We need the pressure tube of a compact air cylinder. A 40 mm piston, 15 mm long over its faces, travels 20 mm in it between two flat caps. Its lips measure 40.7 mm free.

Datum: bore axis, rear end z = 0, port side at -y.
- Caps: 54.5 mm square, each with a 1 mm O-ring on a 42.5 mm mean circle and a centring ring 0.9 mm high, 40.9 mm across for its first 0.275 mm, then a cone of 20° a side.
- Cap screws M9 x 1 reach 13.2 mm in: from the rear at (-19,-19) and (19,19), from the front at (19,-19) and (-19,19).
- Guide rods, 7.96 mm, enter from the front at (-19,-19) and (19,19) and come down to z = 16.2.
- Magnetic switches for 5 mm T-slots sit 7.5 mm either side of the middle on every side but the port side.

10 bar working, 15 bar proof, -20 to 80 °C. 10,000 a year.

Piston plus travel makes the length: 35 mm. Slots, corner channels and bore all run straight through, so I extrude the section in 6063-T6, then saw, bore, tap and anodise it. Aluminium also lets the piston's magnet reach the switches.

- **Slots:** 5.3 mm at the mouth, undercut 0.6 mm a side, with 2.5 mm of wall left to the bore.
- **Corners:** 8 mm channels are the core size for M9 x 1, threaded 15 mm deep from the front and 14 mm from the rear. At the guide rods they open to 9 mm for 21 mm from the front, about 0.5 mm clear all round and 2.2 mm below the rods' tips.
- **Bore ends:** a 20° lead-in opens to 41.2 mm. It closes the 40.7 mm lips on entry and centres the caps.
- **Port side:** two voids take out metal and leave 2.3 mm walls to bore and face.

The thinnest wall is 1.6 mm, between lead-in and channel mouth: 1.5 · 20.6 / 1.57 = 20 MPa at proof.

The model, in build123d:

```python
"""Barrel."""

from math import radians, sqrt, tan
from build123d import *

BORE = 40
STROKE = 20
BODY_SIZE = 54.5
SIDE_FLAT = 17  # the left and right sides are flat this far from the middle, then curve in
SIDE_R = 22
CORNER_R = 1.5
HOLE_SQUARE = 38  # ISO 21287, size TG
SLOT_PITCH = 15
SLOT_FLOOR = 22
SLOT_MOUTH = 5.3
SLOT_LIP = 1.9
SLOT_UNDERCUT = 0.6
SLOT_R = 0.5
SLOT_FLOOR_R = 0.8
PISTON_T = 15  # over the buffers
BARREL_L = STROKE + PISTON_T
BORE_MOUTH_D = 41.2  # of the lead-in at each end, wider than the piston's free lips
BORE_LEAD_ANGLE = 20
BARREL_EDGE_BREAK = 0.15
CHANNEL_D = 8  # core size of the cap screws' thread
GUIDE_CHANNEL_D = 9
GUIDE_CHANNEL_DEPTH = 21
BARREL_THREAD_DEPTH = 15
WEB_T = 2.3  # walls round the two voids under the port side
VOID_FROM = 3
VOID_R = 1
DRILL_POINT = 140
FLANGE_THREAD_D = 9
HOLE_CHAMFER = 0.2
HALF = HOLE_SQUARE / 2
RISING = [(-HALF, -HALF), (HALF, HALF)]  # guide rods; rear screws
FALLING = [(HALF, -HALF), (-HALF, HALF)]  # front screws
PORT_FACE = -BODY_SIZE / 2
BORE_SLOPE = tan(radians(BORE_LEAD_ANGLE))
BORE_LEAD = (BORE_MOUTH_D - BORE) / 2 / BORE_SLOPE
UNDERSIDE = Rot(180, 0, 0)


def point_length(d):
    """Length of a drill's point."""
    return d / 2 / tan(radians(DRILL_POINT / 2))


def half_section(points):
    """A closed half section (radius, height), to be revolved about Z."""
    with BuildSketch(Plane.XZ) as section:
        Polygon(*points, align=None)
    return section.sketch


def hole(*steps, lead=0, point=False):
    """A stepped hole down from z = 0: steps are (diameter, depth), with a chamfer at the mouth and a drill's point."""
    points, top = [(0, 0), (steps[0][0] / 2 + lead, 0)], lead
    for d, depth in steps:
        points += [(d / 2, -top), (d / 2, -depth)]
        top = depth
    points.append((0, -top - point * point_length(steps[-1][0])))
    with BuildPart() as tool:
        revolve(half_section(list(dict.fromkeys(points))), Axis.Z)
    return tool.part


def outline(mouth):
    """The section that barrel and caps share: flat at the ports and the back, curved in at the sides, six slots."""
    half = BODY_SIZE / 2
    corner = half - SIDE_R + sqrt(SIDE_R**2 - (half - SIDE_FLAT) ** 2)
    narrow, wide = mouth / 2, mouth / 2 + SLOT_UNDERCUT
    flank = [(half + 1, narrow), (half - SLOT_LIP, narrow), (half - SLOT_LIP - SLOT_UNDERCUT, wide), (SLOT_FLOOR, wide)]
    with BuildSketch() as section:
        with BuildLine():
            Line((-corner, -half), (corner, -half))
            RadiusArc((corner, -half), (half, -SIDE_FLAT), -SIDE_R)
            Line((half, -SIDE_FLAT), (half, SIDE_FLAT))
            RadiusArc((half, SIDE_FLAT), (corner, half), -SIDE_R)
            Line((corner, half), (-corner, half))
            RadiusArc((-corner, half), (-half, SIDE_FLAT), -SIDE_R)
            Line((-half, SIDE_FLAT), (-half, -SIDE_FLAT))
            RadiusArc((-half, -SIDE_FLAT), (-corner, -half), -SIDE_R)
        make_face()
        fillet([v for v in section.vertices() if abs(v.Y) > SIDE_FLAT + 1], CORNER_R)
        with Locations(*[Rot(0, 0, side) for side in (0, 90, 180)]), GridLocations(0, SLOT_PITCH, 1, 2):
            Polygon(*flank, *[(x, -y) for x, y in reversed(flank)], align=None, mode=Mode.SUBTRACT)
        in_slots = [v for v in section.vertices() if min(abs(v.X), abs(v.Y)) < SIDE_FLAT - 1]
        floor = [v for v in in_slots if max(abs(v.X), abs(v.Y)) < SLOT_FLOOR + 0.1]
        fillet([v for v in in_slots if v not in floor], SLOT_R)
        fillet([v for v in section.vertices() if max(abs(v.X), abs(v.Y)) < SLOT_FLOOR + 0.1], SLOT_FLOOR_R)
    return section.sketch


def barrel_section(bore, channel):
    """The barrel's section, with bore and corner channels of those diameters."""
    with BuildSketch() as voids:
        with Locations((VOID_FROM, PORT_FACE + WEB_T)):
            Rectangle(HALF - CHANNEL_D / 2 - WEB_T - VOID_FROM, BORE / 4, align=Align.MIN)
        Circle(BORE / 2 + WEB_T, mode=Mode.SUBTRACT)
        fillet(voids.vertices(), VOID_R)
        mirror(about=Plane.YZ)
    with BuildSketch() as section:
        add(outline(SLOT_MOUTH))
        Circle(bore / 2, mode=Mode.SUBTRACT)
        with Locations(*RISING, *FALLING):
            Circle(channel / 2, mode=Mode.SUBTRACT)
        add(voids.sketch, mode=Mode.SUBTRACT)
    return section.sketch


def from_below(places):
    """Where holes start on a face at z = 0 that looks down."""
    return [Location((x, y, 0), (180, 0, 0)) for x, y in places]


tapped = hole((FLANGE_THREAD_D, BARREL_THREAD_DEPTH), lead=HOLE_CHAMFER)
with BuildPart() as barrel:
    extrude(barrel_section(BORE, CHANNEL_D), BARREL_L)
    chamfer([edge for end in barrel.faces().filter_by(Plane.XY) for edge in end.outer_wire().edges()], BARREL_EDGE_BREAK)
    with Locations((0, 0, BARREL_L), UNDERSIDE):
        Cone(BORE / 2, BORE_MOUTH_D / 2, BORE_LEAD, align=(Align.CENTER, Align.CENTER, Align.MAX), mode=Mode.SUBTRACT)
    with Locations(*from_below(RISING)):
        add(tapped, mode=Mode.SUBTRACT)
    with Locations((0, 0, BARREL_L)):
        with Locations(*FALLING):
            add(tapped, mode=Mode.SUBTRACT)
        with Locations(*RISING):
            add(hole((GUIDE_CHANNEL_D, GUIDE_CHANNEL_DEPTH), lead=HOLE_CHAMFER, point=True), mode=Mode.SUBTRACT)

result = barrel.part
```
